- Carries the rear end of a pool cleaner's rubbery track and turns a brush tube with it, at 60 rpm.
- Distances run outward from the machine's centre plane, along the axle.
- Track: 168.5 to 208.5 mm; inner teeth 2.2 mm high at 10.5 mm pitch, 20 round the wheel. Its inner face is 2 mm inside the pitch line.
- HDPE bush: 154 to 165.7 mm, bore 16.05 to 16.3 mm, wider outward.
- Brush tube: hexagonal socket, 132.5 to 153 mm, 12.5 to 12.95 mm across flats, wider outward.
- Axle: 8 mm, with a clip at 200.8 mm.
- Guide ring: pressed in from inboard, 53.5 mm across, to 175.2 mm.
- Snap-in cap: skirt 42 mm across, 0.5 mm barb at 208.7 mm.
- Room outboard of 209 mm: radius 33 mm.
- Loads: 100 N track pull; 3 N m if the brush jams.
- Chlorinated water and sand. 60,000 a year.

One moulding does three jobs: sprocket, journal and brush drive. Acetal suits all three, since it slides wet in HDPE and its teeth stay stiff in water.

The toothed rim is hollow from inboard, and hangs from a 65 mm disc at 209 to 212.5 mm. The wall of the outer recess joins this disc to a 3 mm web at 197 to 200 mm, which carries the spigot. This keeps the walls thin. The disc also guides the track's edge.

The track pulls 29 mm outside the middle of the bush: 100 N x 29 mm is 2.9 N m, about 8 MPa in the 16 mm hollow journal. A jammed brush twists the root of the hexagon to about 9 MPa.

The axle's bore starts at 8.3 mm and widens inward for the core. The outer recess takes the clip, and four 0.5 mm beads hold the cap. A window under each bead lets the mould form it without slides.

CAD program (FreeCAD, mm):

```python
"""Rear wheel."""

import math
import FreeCAD as App
import Part
from FreeCAD import Vector

LOW_DRAFT = 0.6  # on fits, teeth and long sleeves
SEAM = 0.3
TRACK_PITCH = 10.5
REAR_TEETH = 20
BELT_IN = 2.0
LUG_HEIGHT = 2.2
REAR_R = REAR_TEETH * TRACK_PITCH / math.tau
WHEEL_IN = 166.0
TRACK_IN = 168.5
COVER_IN = 209.0
COVER_OUT = 215.0
REAR_WEB = 200.0
REAR_COVER_R = 32.5
JOURNAL_D = 16.0
PLAY = 0.3
ROD_D, HEX_AF, HEX_END = 8.0, 13.0, 133.0
TUBE_END = 153.0
ORIGIN, Z_AXIS = Vector(0, 0, 0), Vector(0, 0, 1)


def slope(degrees):
    return math.tan(math.radians(degrees))


def polar(r, radians, z=0.0):
    return Vector(r * math.cos(radians), r * math.sin(radians), z)


def line(a, b):
    return Part.LineSegment(a, b).toShape()


def arc(a, b, c):
    return Part.Arc(a, b, c).toShape()


def oblong(x, y, length, width):
    return [(x + i * length / 2, y + j * width / 2) for i, j in ((-1, -1), (1, -1), (1, 1), (-1, 1))]


def regular(sides, across_flats, r=0.0):
    points = [polar(across_flats / 2 / math.cos(math.pi / sides), (k + 0.5) * math.tau / sides) for k in range(sides)]
    return [(p.x, p.y, r) for p in points]


def outline(corners, at=0.0, inset=0.0):
    """A wire through corners (x, y) or (x, y, radius), at a height z.
    inset moves all edges of an anticlockwise outline in."""
    points = [Vector(c[0], c[1], at) for c in corners]
    ways = [(q - p).normalize() for p, q in zip(points, points[1:] + points[:1])]
    bends = []
    for k, corner in enumerate(corners):
        before, after = ways[k - 1], ways[k]
        turn, half = before.cross(after).z, before.getAngle(after) / 2
        tip = points[k] + (after - before) * (inset / turn)
        if len(corner) > 2 and corner[2]:
            r = max(corner[2] - math.copysign(1, turn) * inset, 0.3)
            middle = tip + (after - before).normalize() * (r * (1 / math.cos(half) - 1))
            bends.append([tip - before * (r * math.tan(half)), middle, tip + after * (r * math.tan(half))])
        else:
            bends.append([tip])
    edges = []
    for bend, following in zip(bends, bends[1:] + bends[:1]):
        if len(bend) > 1:
            edges.append(arc(*bend))
        edges.append(line(bend[-1], following[0]))
    return Part.Wire(edges)


def toothed(count, flank, at):
    """The outline of a wheel with one tooth on +x. flank: (radius, half the tooth's angle) at root and tip."""
    edges, pitch = [], math.tau / count
    (root, root_half), (land, land_half) = flank
    for k in range(count):
        rising, falling = ([polar(r, k * pitch + hand * half, at) for r, half in flank] for hand in (-1, 1))
        edges.append(line(rising[0], rising[1]))
        edges.append(arc(rising[1], polar(land, k * pitch, at), falling[1]))
        edges.append(line(falling[1], falling[0]))
        edges.append(arc(falling[0], polar(root, (k + 0.5) * pitch, at), polar(root, (k + 1) * pitch - root_half, at)))
    return Part.Wire(edges)


def sprocket(teeth, at, inset=0.0):
    """The grooved rim that the track's inner teeth lie in."""
    land = teeth * TRACK_PITCH / math.tau - BELT_IN - 0.03 - inset
    root = land - LUG_HEIGHT - 0.3
    return toothed(teeth, [(root, math.pi / teeth - (1.7 + inset) / root), (land, math.pi / teeth - (2.7 + inset) / land)], at)


def tapered(corners, start, end, draft, inset=0.0):
    """An extrusion that narrows from start to end by the draft."""
    return Part.makeLoft([outline(corners, start, inset), outline(corners, end, inset + abs(end - start) * slope(draft))], True, True)


def turned(corners, angle=360):
    """A section (radius, z), revolved about z from the XZ plane."""
    section = Part.Face(outline(corners)).rotated(ORIGIN, Vector(1, 0, 0), 90)
    return section.revolve(ORIGIN, Z_AXIS, angle)


def hole(d, start, end, draft):
    """A hole on the axis, of diameter d at start, which narrows down toward end by the draft."""
    high = start - end
    return Part.makeCone(d / 2, d / 2 - high * slope(draft), high, Vector(0, 0, start), Vector(0, 0, -1))


def narrowed(r, start, z):
    """A radius that is r at start, with the least draft."""
    return r - abs(z - start) * slope(LOW_DRAFT)


WHEEL_FLANGE = TRACK_IN - SEAM
BEADS = 4
REAR_BEAD = 7.0


def bead_window(bore, catch, floor, length):
    """The way by which the mould's inner half reaches the underside of a bead on +x."""
    top = oblong(bore - 1.5, 0, 3, length + 1)
    return Part.makeLoft([outline(top, catch), outline(top, floor, (floor - catch) * slope(LOW_DRAFT))], True, True)


def snap_beads(body, bore, bead, catch, top, floor, length):
    """Short beads inside a rim, each over its window, for a cover to snap behind."""
    sweep_angle = math.degrees(length / bore)
    section = [(bore + 0.5, catch), (bore - bead, catch), (bore - bead + 0.02, catch + 1.4), (bore + 0.1, top), (bore + 0.5, top)]
    for k in range(BEADS):
        body = body.fuse(turned(section, sweep_angle).rotated(ORIGIN, Z_AXIS, 360 * k / BEADS - sweep_angle / 2))
    body = body.removeSplitter()
    window = bead_window(bore, catch, floor, length)
    for k in range(BEADS):
        body = body.cut(window.rotated(ORIGIN, Z_AXIS, 360 * k / BEADS))
    return body.removeSplitter()


def spigot(body, root):
    """The journal and the hexagon by which the wheel drives its brush tube."""
    journal = turned([(0, root), (JOURNAL_D / 2 + (root - WHEEL_IN) * slope(LOW_DRAFT), root), (narrowed(JOURNAL_D / 2, WHEEL_IN, TUBE_END), TUBE_END), (0, TUBE_END)])
    hexagon = tapered(regular(6, HEX_AF, 1), TUBE_END, HEX_END + 1, LOW_DRAFT)
    end = tapered(regular(6, HEX_AF, 1), HEX_END + 1, HEX_END, 30, (TUBE_END - HEX_END - 1) * slope(LOW_DRAFT))
    return body.fuse(journal).fuse(hexagon).fuse(end).removeSplitter()


REAR_FACE = COVER_OUT - 2.5
CAP_BORE = 21.6
CAP_BEAD = 0.5
CAP_CATCH = 208.8
REAR_RIM = REAR_R - BELT_IN - LUG_HEIGHT - 2.5

wheel = Part.makeLoft([sprocket(REAR_TEETH, COVER_IN), sprocket(REAR_TEETH, WHEEL_FLANGE, 0.4)], True, True)
wheel = wheel.fuse(turned([(0, COVER_IN), (REAR_COVER_R, COVER_IN), (REAR_COVER_R - 0.1, REAR_FACE, 1.5), (0, REAR_FACE)])).removeSplitter()
# hollow from inside; the recess outside takes the axle's clip and the cap
wheel = wheel.cut(turned([(0, WHEEL_FLANGE), (REAR_RIM, WHEEL_FLANGE), (narrowed(REAR_RIM, WHEEL_FLANGE, COVER_IN), COVER_IN), (CAP_BORE + 2.4, COVER_IN), (CAP_BORE + 2.2, REAR_WEB - 3, 1), (0, REAR_WEB - 3)]))
wheel = wheel.cut(hole(2 * CAP_BORE, REAR_FACE, REAR_WEB, LOW_DRAFT))
wheel = snap_beads(wheel, CAP_BORE, CAP_BEAD, CAP_CATCH, REAR_FACE, REAR_WEB - 3, REAR_BEAD)
wheel = spigot(wheel, REAR_WEB - 2)
wheel = wheel.cut(hole(ROD_D + PLAY, REAR_WEB, HEX_END, -0.52))

result = wheel.removeSplitter()
Part.show(result)
```
